Datum: the middle of the four mounting studs, under the floor.
- Shields a robot gripper's air valves from coolant, on top of the elbow.
- M5 studs at (±80, ±48); 65 mm standoffs on the floor carry a flat lid.
- Valve block, 0.45 kg, at x 30: two M4 at y ±32 from below. Its side ports lie at y ±21; each needs 34 mm of hose and a fitting that reaches 12 mm inside.
- Those fittings, thread 14 mm: −y side at x 11 and 41, 40 and 47 mm up; +y side at x 30, 44 mm up.
- Conduit gland, thread 32 mm, in the +x end, 26 mm up. It reaches 9 mm inside, and four hoses from x 56 need 50 mm to gather before it.
- Floor grommets: holes of 12 and 8 mm at x −53, y −8 and 10.
- 400 a year.

The fittings set the size. Port, hose and fitting add up to 21 + 34 + 12 = 67 mm each side, so the box is 134 mm wide. The end wall stands at x 123, which leaves the hoses 58 mm to gather. With the other end at x −97 it is 220 mm long. A 1.5 mm floor plus the 65 mm standoffs makes the walls 66.5 mm high, and the lid lands on both.

I cut it from 1.5 mm DC01 as a flat cross with every hole in it, then fold up four walls on the brake. That needs no tooling of its own at 400 a year.

The long walls run the full length and lap the ends of the short ones, with a gap of 0.2 mm. At the foot of each seam the bends leave an open relief, 3 mm square and 4.5 mm high. Sealant closes those four seams and must fill the reliefs too, or coolant gets in there; nothing has to be welded or ground. The bends have a 1.5 mm inside radius.

The model, in build123d:

```python
"""Valve box. The long walls lap the short ones, and sealant closes the seams.

The brief's datum lies at (25, 0, 196) here; the axes point the same ways.
"""

import math
from collections import namedtuple
from build123d import *

Fitting = namedtuple("Fitting", "thread inside d length bore")


def oblong(u0, u1, v0, v1, radius=0):
    return [(u0, v0, radius), (u1, v0, radius), (u1, v1, radius), (u0, v1, radius)]


def bends(corners):
    """For each corner: its point, its radius, and the ways to the corner before and the corner after."""
    points = [Vector(*c[:2]) for c in corners]
    for k, p in enumerate(points):
        yield p, (*corners[k], 0)[2], (points[k - 1] - p).normalized(), (points[(k + 1) % len(points)] - p).normalized()


def sign(side):
    return 1 if side[0] == "+" else -1


CLEARANCE = {3: 3.4, 4: 4.5, 5: 5.5, 6: 6.6, 8: 9, 10: 11, 12: 13.5, 16: 22}
UNION = Fitting(14, 12, 19, 24, 8)
GLAND = Fitting(32, 9, 34, 26, 22)
SILENCER = UNION._replace(length=34)
HOSE_BUNDLE = 8
BOX_Z, BOX_FEET, BOX_HOLE = 196, [(x, y) for x in (-55, 105) for y in (-48, 48)], (-28, 0)
BOX_GROMMETS = {"Hose grommet": (HOSE_BUNDLE, 12, (BOX_HOLE[0], -8)), "Wire grommet": (5, 8, (BOX_HOLE[0], 10))}  # bore, hole, place
BOX_X0, BOX_X1, BOX_HALF, BOX_H, BOX_T = -72, 148, 67, 66.5, 1.5
BOX_UNIONS, BOX_GLAND, BOX_SEAM = [(36, 236), (66, 243)], (0, 222), 0.2
BOX_EXHAUST = (55, 240)
VALVE_X = 55
VALVE_SCREWS = [(VALVE_X, -32), (VALVE_X, 32)]


def level(axis, at):
    return {"X": Plane.YZ.offset(at), "Y": Plane.XZ.offset(-at), "Z": Plane.XY.offset(at)}[axis]


def toward(side):
    return Vector(*(sign(side) * (side[1] == axis) for axis in "XYZ"))


def arcs(corners):
    """Start, middle and end of each corner's round."""
    for p, radius, back, on in bends(corners):
        half = math.radians(back.get_angle(on)) / 2
        leg = radius / math.tan(half)
        yield p + back * leg, p + (back + on).normalized() * (radius / math.sin(half) - radius), p + on * leg


def outline(plane, shape, at=(0, 0)):
    """The sketch of a list of corners, or of a diameter."""
    with BuildSketch(plane) as sketch:
        if isinstance(shape, list):
            rounds = list(arcs(shape))
            with BuildLine():
                for k, (start, middle, end) in enumerate(rounds):
                    Line(rounds[k - 1][2], start)
                    if (end - start).length > 0:
                        ThreePointArc(start, middle, end)
            make_face()
        else:
            with Locations(tuple(at[:2])):
                Circle(shape / 2)
    return sketch.sketch


def prism(axis, start, end, shape, at=(0, 0)):
    with BuildPart() as part:
        extrude(outline(level(axis, start), shape, at), end - start, dir=toward("+" + axis))
    return part.part


BOX_FLOOR_HOLES = [(CLEARANCE[5], BOX_FEET), (CLEARANCE[4], VALVE_SCREWS), *((hole, [at]) for _, hole, at in BOX_GROMMETS.values())]

r, top = 2 * BOX_T, BOX_Z + BOX_H
with BuildPart() as box:
    for axis, (u0, u1), (start, end) in (("Y", (BOX_X0, BOX_X1), (-BOX_HALF, BOX_HALF)), ("X", (-BOX_HALF, BOX_HALF), (BOX_X0, BOX_X1))):
        channel = [(u0, top), (u0, BOX_Z, r), (u1, BOX_Z, r), (u1, top), (u1 - BOX_T, top), (u1 - BOX_T, BOX_Z + BOX_T, BOX_T), (u0 + BOX_T, BOX_Z + BOX_T, BOX_T), (u0 + BOX_T, top)]
        add(prism(axis, start + r, end - r, channel))
    for s in (1, -1):
        add(prism("Y", s * BOX_HALF, s * (BOX_HALF - BOX_T), oblong(BOX_X0, BOX_X1, BOX_Z + r + BOX_T, top)))
    for x in (BOX_X0, BOX_X1 - BOX_T):
        add(prism("X", x, x + BOX_T, oblong(BOX_T + BOX_SEAM - BOX_HALF, BOX_HALF - BOX_T - BOX_SEAM, BOX_Z + r + BOX_T, top)))
    for d, points in BOX_FLOOR_HOLES:
        with Locations(*((x, y, BOX_Z) for x, y in points)):
            Hole(d / 2)
    for union in BOX_UNIONS:
        add(prism("Y", -BOX_HALF, BOX_T - BOX_HALF, UNION.thread + 0.5, union), mode=Mode.SUBTRACT)
    add(prism("Y", BOX_HALF - BOX_T, BOX_HALF, SILENCER.thread + 0.5, BOX_EXHAUST), mode=Mode.SUBTRACT)
    add(prism("X", BOX_X1 - BOX_T, BOX_X1, GLAND.thread + 0.5, BOX_GLAND), mode=Mode.SUBTRACT)

result = box.part
```
